- Drives a toothed belt from a small servo motor; two places in one robot arm use the same piece.
- Datum: the motor's flange face. The shaft is 14 mm, ends at 30 mm, and has a flat 0.5 mm deep from 4 mm outward. A fixed boss round it is 3 mm high.
- Belt: HTD 5M, 9 mm wide, on 20 teeth. Its middle runs at 18 mm in one place and at 26 mm in the other.
- The belt must not walk off either side. A separate 1 mm ring, 26.16 mm in bore, is available for one side.
- Torque peaks at 1.9 N m, speed at 4,800 rpm, both ways.
- In one place the fitted pulley must pass a 53 mm hole.
- 400 a year, in a closed, dry belt room.

The nearer belt line sets the length. Between the 3 mm boss and the belt's middle there are 15 mm; a 7 mm hub, a 1.5 mm flange and half of an 11 mm toothed face take 14, so the hub clears the boss by 1 mm.

I turn it from 6061 and mill the 20 grooves along the axis from the open end. A second solid flange would bar the cutter, so that side ends in a 26 mm seat for the loose ring, with a thin lip to stake over it. The groove bottoms lie at 13.25 mm radius, just outside the seat.

Peak belt pull is 1.9 / 0.0159 = about 120 N. An M4 set screw on the shaft's flat takes the torque. The 24 mm hub gives it 5 mm of thread, and the screw ends below the surface. The flange is 35.7 mm across and passes the 53 mm hole. The pulley is anodised.

The part in build123d (millimetres):

```python
"""Motor pulley.

z = 0 is the hub's end and z runs outward along the shaft: the motor's flange face lies at z = -4 in one place and at z = -12 in the other.
The lip is drawn as staked, 27 mm across. It is turned straight, at the seat's 26 mm, and staked when the grooves are milled and the ring is on.
"""

import math
from collections import namedtuple
from build123d import *

LEAD_IN = 0.5
G18 = 9.73  # pipe thread G1/8
DRILL_POINT = 140
PITCH = {3: 0.5, 4: 0.7, 5: 0.8, 6: 1, 8: 1.25, G18: 0.907, 10: 1.5, 12: 1.75}
TAP_DRILL = {3: 2.5, 4: 3.3, 5: 4.2, 6: 5, 8: 6.8, G18: 8.8, 10: 8.5, 12: 10.2}
O_GROOVE = 3
WAY = {"+X": (1, 0, 0), "-X": (-1, 0, 0), "+Y": (0, 1, 0), "-Y": (0, -1, 0), "+Z": (0, 0, 1), "-Z": (0, 0, -1)}
Holes = namedtuple("Holes", "kind way level spots d depth")


def at(way, level=0, spot=(0, 0)):
    """A place whose z looks along way."""
    k = "XYZ".index(way[1])
    return Plane((*spot[:k], level, *spot[k:]), (0, 1, 0) if k == 0 else (1, 0, 0), WAY[way]).location


def places(row):
    return [at(row.way, row.level, spot) for spot in row.spots]


def grid(wide, high, about=(0, 0)):
    return [(about[0] + u * wide / 2, about[1] + v * high / 2) for u, v in ((1, 1), (-1, 1), (-1, -1), (1, -1))]


def under(row, depth):
    return row.level - depth * int(row.way[0] + "1")


def slot_outline(row):
    return [(*spot, row.d / 2) for spot in row.spots]


def chamfered(profile):
    """The corners of a lathe profile of (r, z) or (r, z, chamfer)."""
    out = []
    for before, corner, after in zip([profile[-1], *profile], profile, [*profile[1:], profile[0]]):
        for other in (before, after) if corner[2:] else ():
            share = corner[2] / math.dist(corner[:2], other[:2])
            out.append(tuple(a + (b - a) * share for a, b in zip(corner[:2], other[:2])))
        if not corner[2:]:
            out.append(corner)
    return out


def half_section(profile):
    return Face(Wire.make_polygon([(r, 0, z) for r, z in chamfered(profile)]))


def cutter(row):
    r, cone = row.d / 2, 1 / math.tan(math.radians(DRILL_POINT / 2))
    if row.kind == "blind tap":
        core, floor = TAP_DRILL[row.d] / 2, -row.depth - 2 * PITCH[row.d]
        wall = [(r, 0), (r, -row.depth), (core, -row.depth), (core, floor), (0, floor - core * cone)]
    elif row.kind == "dowel":
        wall = [(r, 0), (r, -row.depth), (r - 0.04, -row.depth - 0.6), (0, -row.depth - 0.6 - r * cone)]
    elif row.kind == "point":
        wall = [(r, 0), (r, -row.depth), (0, -row.depth - r * cone)]
    elif row.kind == "groove":
        return Solid.revolve(half_section(grid(O_GROOVE, row.depth, (r, -row.depth / 2))), 360, Axis.Z)
    elif row.kind == "seat":
        wall = [(r + LEAD_IN, 0), (r, -LEAD_IN), (r, -row.depth), (0, -row.depth)]
    else:
        wall = [(r, 0), (r, -row.depth), (0, -row.depth)]
    return Solid.revolve(half_section([(0, 0), *wall]), 360, Axis.Z)


def cutters(row):
    if row.kind == "slot":
        return [prism(slot_outline(row), row.way[1], row.level, under(row, row.depth))]
    tool = cutter(row)
    return [tool.moved(place) for place in places(row)]


def machine(rows):
    """Sinks rows of holes into the part that is being built."""
    if rows:
        add([tool for row in rows for tool in cutters(row)], mode=Mode.SUBTRACT)


def sketch(outline, axis="Z", level=0, inset=0):
    """An outline as a face: a string drawn anticlockwise round circles (u, v, radius), hollow ones negative."""
    circles = [(Vector(u, v), r - inset) for u, v, r in outline]
    if len(circles) == 1:
        edges = [Edge.make_circle(circles[0][1], Plane(circles[0][0]))]
    else:
        normals = []
        for (a, p), (b, q) in zip(circles, [*circles[1:], circles[0]]):
            normals.append(math.atan2((b - a).Y, (b - a).X) - math.acos((p - q) / (b - a).length))
        edges = []
        for k, (centre, r) in enumerate(circles):
            turn = (normals[k] - normals[k - 1]) % math.tau - math.tau * (r < 0)
            arc = [centre + Vector(math.cos(t), math.sin(t)) * r for t in (normals[k] - turn, normals[k] - turn / 2, normals[k])]
            following, q = circles[(k + 1) % len(circles)]
            edges += [Edge.make_three_point_arc(*arc), Edge.make_line(arc[2], following + Vector(math.cos(normals[k]), math.sin(normals[k])) * q)]
    plane = {"X": Plane.YZ.offset(level), "Y": Plane.XZ.offset(-level), "Z": Plane.XY.offset(level)}[axis]
    return Face(Wire(edges)).transform_shape(plane.reverse_transform)


def prism(outline, axis, start, end, inset=0):
    return Solid.extrude(sketch(outline, axis, start, inset), Vector(WAY["+" + axis]) * (end - start))


BELT_PITCH = 5
PITCH_LINE = 0.57
GROOVE_WIDTH, GROOVE_DEPTH = 3.2, 2.1
PULLEY_HUB, PULLEY_FLANGE, PULLEY_FACE = 7, 1.5, 11
PULLEY_TEETH_AT = PULLEY_HUB + PULLEY_FLANGE
PULLEY_LENGTH = PULLEY_TEETH_AT + PULLEY_FACE
RIM_SEAT, RIM_THICK, RIM_HEAD = 26, 1, (0.5, 0.4)  # the second flange: bore, thickness, and the width and height of the lip over it
CUP_D, CUP_FLOOR = 23, 10
Pulley = namedtuple("Pulley", "teeth bore hub set_screw rim cup", defaults=[True, False])
MOTOR_PULLEY = Pulley(20, 14, 24, 5)


def tip_radius(p):
    return round(p.teeth * BELT_PITCH / math.tau - PITCH_LINE, 2)


def pulley_profile(p, staked=True):
    r, tip, seat_r, lip = p.bore / 2, tip_radius(p), RIM_SEAT / 2, PULLEY_LENGTH + RIM_THICK
    end = lip + RIM_HEAD[1] if p.rim else PULLEY_LENGTH
    head = [(seat_r, lip), (seat_r + RIM_HEAD[0], lip), (seat_r + RIM_HEAD[0], end)] if staked else [(seat_r, end)]
    inside = [(CUP_D / 2, end), (CUP_D / 2, CUP_FLOOR), (r, CUP_FLOOR, 0.3)] if p.cup else [(r, end, 0.3)]
    return [(r, 0, LEAD_IN), (p.hub / 2, 0, LEAD_IN), (p.hub / 2, PULLEY_HUB), (tip + 2.5, PULLEY_HUB), (tip + 2.5, PULLEY_TEETH_AT), (tip, PULLEY_TEETH_AT),
            (tip, PULLEY_LENGTH, 0.3), *([(seat_r, PULLEY_LENGTH), *head] if p.rim else []), *inside]


def pulley_holes(p):
    return [Holes("tap", "+X", p.hub / 2, [(0, PULLEY_HUB / 2)], 4, (p.hub - p.bore) / 2 + 1)]


p = MOTOR_PULLEY
staked = True

with BuildPart() as part:
    revolve(half_section(pulley_profile(p, staked)))
    with BuildSketch(Plane.XY.offset(PULLEY_TEETH_AT)):
        with PolarLocations(tip_radius(p) - GROOVE_DEPTH + 4, p.teeth):
            SlotOverall(8, GROOVE_WIDTH)
    extrude(amount=PULLEY_FACE, mode=Mode.SUBTRACT)
    machine(pulley_holes(p))

result = part.part
```
